- Keeps welding dust out of the belt chambers on both sides of a robot's forearm. It lies between the milled side face and a cast cover.
- Both faces have the same outline: two half circles of 42 mm radius, with centres 288 mm apart, joined by straight lines.
- The cover touches on a rim 3.5 mm wide along that outline, and on a boss round each screw.
- Belt and pulleys need the space within 33 mm of the line between the centres.
- Twelve M4 screws: five along each straight side, 72 mm apart, 37.5 mm from the centre line, and one at each end, 37.5 mm beyond the centre.
- The covers are opened to tension the belts.
- 3,000 a year.

The gasket is a closed band, 372 x 84 mm outside, flush with the forearm. Its inner edge has a 33 mm radius, which leaves the belt its space. The band is therefore 9 mm wide. A strip as narrow as the cover's 3.5 mm rim would have no room for the screws, and would be hard to lay straight.

The screws run down the middle of the band. Their holes are 4.2 mm, close to the M4 thread, so the screws themselves hold the long, limp ring in place while the cover goes on. That leaves 2.4 mm of rubber on either side of each hole.

NBR of 1 mm is squeezed to about 0.8 mm, which takes up small errors in both faces, and it withstands grease from the nearby gears. A steel-rule die cuts both edges and all twelve holes in one stroke. The shape is symmetrical, so one gasket fits either side and either way up.

CAD program (OpenSCAD, mm):

```openscad
// Side gasket.

$fn = 96;

GASKET_T = 1;
BOX_R = 42;
BOX_LENGTH = 288;
COVER_SCREW_R = 37.5;
TRAY_R = 33;

COVER_SCREWS = [
    for (side = [1, -1], k = [0:4]) [-BOX_LENGTH * k / 4, side * COVER_SCREW_R],
    [COVER_SCREW_R, 0],
    [-BOX_LENGTH - COVER_SCREW_R, 0]
];

// The outline of the forearm's side, from the wrist centre back.
module stadium(r) {
    hull()
        for (x = [-BOX_LENGTH, 0])
            translate([x, 0])
                circle(r);
}

module side_gasket() {
    linear_extrude(GASKET_T)
        difference() {
            stadium(BOX_R);
            stadium(TRAY_R);
            for (p = COVER_SCREWS)
                translate(p)
                    circle(d = 4.2);
        }
}

side_gasket();
```
